Under the beam of a welding positioner is a service opening for the table's drive. It needs a cover that keeps out spatter and grinding dust, also when the beam is turned upside down.

The opening is 740 by 400 mm. Round it runs a flat steel rim, 810 by 470 mm outside, with eight M8 threads. From the opening's centre they lie at ±387.5 and 0 mm lengthwise, and ±217.5 and 0 mm across, leaving out the centre itself. Near the middle of the opening, the drive's turning shaft cap ends only 4 mm above the rim's lower face, against which the cover lies.

The cover carries only its own weight and what falls on it. One fitter takes it down from below, so keep it under 12 kg. Nothing is mounted on it. Twelve a year are wanted.

Nothing loads this cover, so it stays a flat sheet with no folds or ribs. Mild steel DC01, 3 mm thick and 810 by 470 mm, weighs 810 × 470 × 3 × 7.85 × 10⁻⁶ = 9.0 kg, inside the 12 kg that one fitter may hold overhead. At 5 mm it would be 15 kg.

The shaft cap leaves 5.5 mm for bending: 4 mm to the rim's face and 1.5 mm of squeezed sealing strip. Upside down, the sheet rests on the strip and sags toward the drive by about 0.10 × 0.00023 × 435⁴ / (210,000 × 3³) = 0.15 mm under its own weight, which is harmless. A fitter's full weight in the middle could press it onto the cap, so nobody may kneel or stand on it. If a sheet is slightly bowed, its hollow side goes toward the drive.

It covers the rim completely and overlaps the opening by 35 mm on every side. Eight 9 mm holes take the M8 bolts, with half a millimetre of play all round, which helps when the cover is held up by hand.

Bare sheet on a bare rim would not keep out fine dust: the bolts are up to 387.5 mm apart, and the joint can gape between them. So a self-adhesive strip of soft closed-cell rubber, 10 mm wide and 3 mm thick, runs all round the inner face, stuck on after painting. It lies in the middle of the 13 mm between the opening's edge and the bolt holes. The bolts are tightened only until the strip beside them is squeezed to half, 1.5 mm, and threadlocker holds them there. Squeezed by a quarter, such rubber pushes with about 0.03 N/mm², or 0.3 N per mm of strip. Between the bolts that bows a 100 mm wide band of the sheet by 0.3 × 387.5⁴ / (185 × 210,000 × 100 × 3³ / 12) = 0.8 mm. The strip is then still squeezed by 0.7 mm, and takes up that much unevenness of sheet and rim.

The laser cuts outline and holes in one pass. The corners have a radius of 15 mm and the outline is dressed by 0.4 mm on both faces, because the cover is handled at every service.

The model, in build123d:

```python
"""Hatch."""

from build123d import *

EDGE = 0.4  # cut edges that a hand meets are dressed by so much with a flap disc before blasting
HATCH_L = 740
HATCH_W = 400
HATCH_LAP = 35
HATCH_T = 3
HATCH_SCREWS = [(x * (HATCH_L + HATCH_LAP) / 2, y * (HATCH_W + HATCH_LAP) / 2) for x in (-1, 0, 1) for y in (-1, 0, 1) if x or y]
CLEAR = {3: 3.4, 4: 4.5, 5: 5.5, 6: 6.6, 8: 9, 10: 11, 12: 13.5, 16: 17.5, 20: 22}
UP = (Align.CENTER, Align.CENTER, Align.MIN)


def rounds(points, d, z0, z1, mode=Mode.ADD):
    with Locations(*[(x, y, z0) for x, y in points]):
        Cylinder(d / 2, z1 - z0, align=UP, mode=mode)


def holes(points, d, z0, z1):
    rounds(points, d, z0, z1, Mode.SUBTRACT)


def outline(corners):
    """A sketch through corners (x, y), or (x, y, radius) where one is rounded."""
    with BuildSketch(mode=Mode.PRIVATE) as sketch:
        Polygon(*[c[:2] for c in corners], align=None)
        for c in corners:
            if len(c) > 2 and c[2]:
                fillet(sketch.vertices().sort_by_distance((c[0], c[1], 0))[0], c[2])
    return sketch.sketch


def oblong(x, y, w, h, r=0):
    return outline([(x - w / 2, y - h / 2, r), (x + w / 2, y - h / 2, r), (x + w / 2, y + h / 2, r), (x - w / 2, y + h / 2, r)])


def raise_(sketch, z0, z1, mode=Mode.ADD):
    extrude(Pos(0, 0, z0) * sketch, z1 - z0, dir=(0, 0, 1), mode=mode)


def dress(plate):
    """Chamfers the outline and the windows of a flat plate, on both of its faces."""
    chamfer(plate.edges().filter_by(Plane.XY), EDGE)


# A soft rubber strip, 10 wide and 3 thick, is stuck round the inner face after painting, between the opening and the bolt holes
with BuildPart() as p:
    raise_(oblong(0, 0, HATCH_L + 2 * HATCH_LAP, HATCH_W + 2 * HATCH_LAP, 15), 0, HATCH_T)
    dress(p)
    holes(HATCH_SCREWS, CLEAR[8], 0, HATCH_T)

result = p.part
```
